The hatch lid of a survey boat is lifted off by hand and carries a tall receiver pole. Two pins under it must guide it home and set its height at the corners that have no knob.

Heights are measured down from the lid plate's underside, on the pin's axis.

- Fixing: an M4 stud that projects 10 mm down from the plate.
- The hatch frame's top lies 6.1 mm down when the lid is shut. It is 2.5 mm thick aluminium, with an 11 mm hole on the axis.
- A box under the lid reaches 13.5 mm down. The pin must find its hole before that box enters the hatch.
- A knock on the receiver presses one pin down with about 200 N.
- Wet, often used, never greased. 120 a year.

Guiding and stopping are two jobs, so the pin has two diameters and a point. It is turned from acetal, which slides dry on aluminium and doesn't corrode.

A 16 mm shoulder, 6.1 mm long, is the hard stop. It bears round the 11 mm hole on about 106 mm², so 200 N gives 1.9 MPa. Below it a 10 mm guide, 5 mm long, passes right through the frame with 1 mm of play.

A 13 mm cone then tapers to a 3 mm tip, which catches the hole from up to 4 mm off centre. The tip lies 24.1 mm down, 10.6 mm beyond the box, so the pin is already in its hole when the box arrives. The M4 thread is 11 mm deep and takes the whole stud.

The part in OpenSCAD (millimetres):

```openscad
// Lid locator. Its cone finds the frame's hole before the lid's core enters the hatch; its shoulder is the lid's hard stop at a corner without a knob

$fn = 96;
eps = 0.01;

DECK_WALL = 2.6;
LID_TOP_Z = 295;
LID_WALL = 3.2;
GASKET_T = 8;
GASKET_SQUEEZE = 2.5;
LID_PLATE_T = 2;
BOND_T = 2;
LID_UNDER = LID_TOP_Z - LID_WALL;
LID_PLATE_TOP = LID_UNDER - BOND_T;
LID_PLATE_Z = LID_PLATE_TOP - LID_PLATE_T;
COAMING_Z = LID_UNDER - GASKET_T + GASKET_SQUEEZE;
LOCATOR_SHOULDER_D = 16;
LOCATOR_GUIDE = [10, 5];
LOCATOR_NOSE = [3, 13];
M4_BLIND = [11, 13.5];

// The section of a solid of revolution through [radius, z] points that start and end off the axis.
module turned(profile) {
    rotate_extrude()
        polygon(concat([[0, profile[0][1]]], profile, [[0, profile[len(profile) - 1][1]]]));
}

// A blind tapped hole down from z = 0, with the point of a 118 degree drill.
module tapped(d, core, thread_l, drill_l) {
    rotate_extrude()
        polygon([
            [0, eps],
            [d / 2, eps],
            [d / 2, -thread_l],
            [core / 2, -thread_l],
            [core / 2, -drill_l],
            [0, -drill_l - core / 2 / tan(59)]
        ]);
}

HATCH_FRAME_Z = COAMING_Z - DECK_WALL - BOND_T;
LID_STAND = LID_PLATE_Z - HATCH_FRAME_Z;

// Radius and height, from the tip up to the lid's plate.
function locator_profile() =
    let (
        guide_d = LOCATOR_GUIDE[0], guide_l = LOCATOR_GUIDE[1],
        tip_d = LOCATOR_NOSE[0], nose_l = LOCATOR_NOSE[1]
    )
    [
        [tip_d / 2, -LID_STAND - guide_l - nose_l],
        [guide_d / 2, -LID_STAND - guide_l],
        [guide_d / 2, -LID_STAND],
        [LOCATOR_SHOULDER_D / 2, -LID_STAND],
        [LOCATOR_SHOULDER_D / 2, 0]
    ];

module locator() {
    difference() {
        turned(locator_profile());
        tapped(4, 3.3, M4_BLIND[0], M4_BLIND[1]);
    }
}

locator();
```
